Grit has to be kept from the pump of a parts washer by a foam pad, 81 mm square and 10 mm thick, and this part holds the pad against an upright perforated plate and lets the user lift both out for rinsing without tools. Measured from the middle of the plate's hole field, which is five by five holes of 8 mm at 13 mm pitch, lanced tabs at both sides and at the foot leave a gap of 1.6 mm over the plate; the side tabs guide a width of 100.8 mm, the foot tab stops an edge 50 mm down, and all three reach in to about 44 mm. Each tab leaves a slot in the plate, 30 mm long and from 43 to 52 mm out. It works under mineral degreaser at 200 litres an hour and is needed 8,000 times a year.

The user should only have to pull this part upward, so it is a shallow tray with a flat flange that slides behind the tabs. I draw it from 0.91 mm DC01, pierce it and paint it.

The flange is 100 mm square, which leaves 0.4 mm at each side tab, and its 0.91 mm slips into the 1.6 mm gap with room for paint and some grit. The tray itself is 82 mm wide, so its walls stand 3 mm inside the tips of the tabs.

Inside, it measures 80.2 mm, a little less than the pad, so the foam stays in when the tray is lifted. The 9.5 mm height leaves 9.3 mm at most for the 10 mm pad. That squeeze presses it on the plate, and less fluid slips round it.

Left open, the slots of the tabs let grit past. They lie beyond the pad, which ends 40 mm out, and the flange over them doesn't seal, because the foam pushes it some tenths of a millimetre off the plate. So I ask the plate's designer to close each slot with a patch of 0.91 mm sheet, 50 by 21 mm, spot-welded to the back of the plate from 33 to 54 mm out. There it clears the holes, which end 30 mm out, and leaves the front free for this cover to slide. The pad keeps grit from the pump only with all three patches in place.

The 25 holes of 8 mm line up with those in the plate. They give 1,257 mm², so 56 cm³/s pass at only 44 mm/s.

CAD program (build123d, mm):

```python
"""Filter cover, lying on its outer face at z = 0; the open side, which faces the plate in use, is up."""

from build123d import *

THIN = 0.91
FILTER_W = 82
FILTER_R = 8
FILTER_H = 9.5
FILTER_FLANGE = 9
SIEVE_HOLE, SIEVE_PITCH, SIEVE_HOLES = 8, 13, 5


def tub(corner, depth, flange, radii):
    return [(-corner, 0), (0, 0), (0, depth - THIN), (flange, depth - THIN)], THIN, radii


FILTER_COVER = tub(FILTER_R, FILTER_H, FILTER_FLANGE, (2, 2))


def faces_of(points, t, radii):
    """Both faces of a sheet section, as corners (u, v, radius)."""
    ways = [(Vector(b) - Vector(a)).normalized() for a, b in zip(points, points[1:])]
    near, far = [], []
    for p, a, b, r in zip(points, ways[:1] + ways, ways + ways[-1:], (0, *radii, 0)):
        across = Vector(0, 0, 1).cross(a + b) * t / (1 + a.dot(b))
        turn = a.cross(b).Z
        near.append((*p, r + t * (turn > 0)))
        far.append((p[0] + across.X, p[1] + across.Y, r + t * (turn < 0)))
    return near, far


def outline(corners):
    with BuildSketch() as sketch:
        with BuildLine():
            FilletPolyline([c[:2] for c in corners], radius=[c[2] for c in corners], close=True)
        make_face()
    return sketch.sketch


def profile(section):
    near, far = faces_of(*section)
    return outline(near + far[::-1])


def pan(length, width, corner, wall):
    """A drawn shape: the wall's profile runs round a rounded rectangle and closes on a flat floor."""
    x, y = length / 2 - corner, width / 2 - corner
    pivot = Axis((x, y, 0), (0, 0, 1))
    side = (Plane.XZ * wall).face().moved(Pos(length / 2, y))
    floor = side.edges().sort_by(Axis.X)[0].bounding_box()
    with BuildPart() as part:
        extrude(side, y, dir=(0, -1, 0))
        revolve(side, pivot, 90)
        extrude(side.rotate(pivot, 90), x, dir=(-1, 0, 0))
        with Locations((0, 0, floor.min.Z)):
            Box(x, y, floor.size.Z, align=Align.MIN)
        mirror(about=Plane.XZ)
        mirror(about=Plane.YZ)
    return part.part


with BuildPart() as cover:
    add(pan(FILTER_W, FILTER_W, FILTER_R, profile(FILTER_COVER)))
    with GridLocations(SIEVE_PITCH, SIEVE_PITCH, SIEVE_HOLES, SIEVE_HOLES):
        Hole(SIEVE_HOLE / 2)

result = cover.part
```
